A single 8 mm pin locks the loading door of a cassette washer. It passes through a keeper on the door. Two eyes, one above the keeper and one below, must take the door's load, so that the air cylinder which moves the pin feels none of it.

- The pin is upright, 15 mm behind the rear face of the 316L flange round the door opening. The keeper reaches through a slot in that flange.
- Heights from the keeper's middle: the slot ends at 4 mm up and down, the cylinder's top is 9 mm down, and the pin keeps its full diameter to 10 mm up.
- An inflated seal pushes the door outward. The push is 2.65 kN, centred 247 mm from the hinge's axis and 193 mm from the pin. So the pin gets 2.65 x 247 / 440 = 1.49 kN toward the flange, shared by both eyes.
- Free room round the pin's axis: 18 mm toward the flange's edge, 30 mm toward the opening, 20 mm to the rear.
- The pin must slide freely on a 70 N spring. In the cylinder's bore it has 0.1 mm of play.
- Damp air, no rust. 60 eyes a year.

Each eye carries half of 1.49 kN, about 745 N, and the lower one has 5 mm of height between slot and cylinder. A 5 mm plate fills that height. It is laser-cut from 316L, the same steel as the flange it is welded to.

The keeper pulls the pin toward the flange, and the eye stands behind the flange, so the load presses the eye against it. The weld only keeps it in place. It runs down the eye's two 5 mm high sides, since a bead under the lower eye would foul the cylinder. On the pin the pressure is 745 / (8 x 5) = 19 MPa, so the plate won't wear oval.

The eye is 24 mm wide and 26 mm long: 15.3 mm from the hole's axis to the flange, and 10.7 mm beyond it. The free end has 6 mm corner radii. The hole is 8.3 mm. With 0.3 mm of play the spring can still drive the pin home if the weld pulls an eye slightly, but the holes must line up. So both eyes are welded with one bar through them. They are the same part, which keeps it to a single drawing.

The 15.3 mm spares the cylinder. With the holes at 15 mm, like the cylinder's bore, the pin could move 0.15 mm toward the flange before it met the eyes, but only 0.05 mm before it met the bore, which would then take the load. With the holes at 15.3 mm, the pin meets the eyes when its axis is 15.15 mm from the flange. So the cylinder is shimmed off the flange by about 0.15 mm. Shims of 0.05 mm are added after the eyes are welded, and only until the pin slides freely, which also makes up for small errors of cutting and welding. The pin then bears on the eyes with about 0.05 mm still free on the flange side of the bore. The keeper's hole is 8.5 mm, so the pin still enters it.

CAD program (FreeCAD, mm):

```python
"""Lock eye. One above the keeper and one below take the door's load off the cylinder's rod.
The origin is at the eye's underside, 15 mm from the flange, which is toward +y."""

import FreeCAD as App
import Part
from FreeCAD import Vector

LOCK_BACK = 50
LOCK_EYE_T = 5
PORT_BACK = 29
PORT_T = 6
HOLE_BACK = 0.3  # further from the flange, so that the pin meets the eye before the shimmed cylinder's bore

LOCK_WALL = LOCK_BACK - PORT_BACK - PORT_T

plate = Part.makeBox(24, LOCK_WALL + 11, LOCK_EYE_T, Vector(-12, -11, 0))
corners = [e for e in plate.Edges
           if abs(e.CenterOfMass.x) > 11.9 and e.CenterOfMass.y < -10.9]
plate = plate.makeFillet(6, corners)

hole = Part.makeCylinder(8.3 / 2, LOCK_EYE_T + 2, Vector(0, -HOLE_BACK, -1))

result = plate.cut(hole)
Part.show(result)
```
